A busbar core of about 160 kg hangs inside a steel shell, and this part keeps the two 28 mm apart while an M6 bolt clamps through it. It bears on the shell's side wall at one end and, at the other, on a channel with a slot 6.6 mm wide, both of them painted; the core's clamp plate comes within 8 mm of the bolt's axis. It must bond the shell to earth and carry service heat outwards, and with the section upright four bolts, each with one spacer at either side, may take the whole core, about 200 N per spacer across its axis; 48,000 are needed a year.

Heat and earthing both call for metal here, so I use steel tube. With 14 mm outside and 3 mm wall the section is 104 mm², which passes about 50 × 104e-6 / 0.028 = 0.19 W/K. A ceramic or plastic sleeve would neither earth the shell nor cool the core as well.

Centred on the bolt, the 14 mm diameter keeps 1 mm clear of the clamp plate, and it bears on both sides of the 6.6 mm slot. The 8 mm bore slips easily over the bolt; its 1 mm of play to each side can use up the gap to the plate, but a touch between two earthed steel parts does no harm. With both ends clamped, 200 N bends the tube by 200 × 14 = 2,800 N·mm, only 12 MPa.

At this quantity a plain sawn length is enough: cut to 28 mm, tumbled to take off burrs that would spoil the contact, and zinc plated so that the ends stay conductive. But the faces that they meet are painted, and smooth ends won't cut through, so on paint the spacer would not reliably earth the shell. I therefore ask the designers of the side wall and the channel to mask these faces before painting, 20 mm across at each spacer. That is 3 mm more than the tube all round, so that both ends clamp on bare steel even where the tube sits off centre by its 1 mm of play.

CAD program (FreeCAD, mm):

```python
"""Shell spacer."""

import FreeCAD as App
import Part
from FreeCAD import Vector

BAR_T = 6
WRAP_T = 1  # ten layers of mica tape
SIDE_MICA_T = 4
STACK_PITCH = BAR_T + 2 * WRAP_T
LIVE_W, LIVE_Y = 4 * STACK_PITCH, STACK_PITCH / 2  # the four taped bars and their middle
STACK_FRONT = LIVE_Y - LIVE_W / 2 - SIDE_MICA_T - BAR_T
CHANNEL_W = -2 * STACK_FRONT
LINING_W = 100
SPACER_D, SPACER_WALL = 14, 3
SHELL_SPACER_L = (LINING_W - CHANNEL_W) / 2
length = SHELL_SPACER_L

base = Vector(0, -length / 2, 0)
axis = Vector(0, 1, 0)
spacer = Part.makeCylinder(SPACER_D / 2, length, base, axis)
hole = Part.makeCylinder(SPACER_D / 2 - SPACER_WALL, length, base, axis)

result = spacer.cut(hole)
Part.show(result)
```
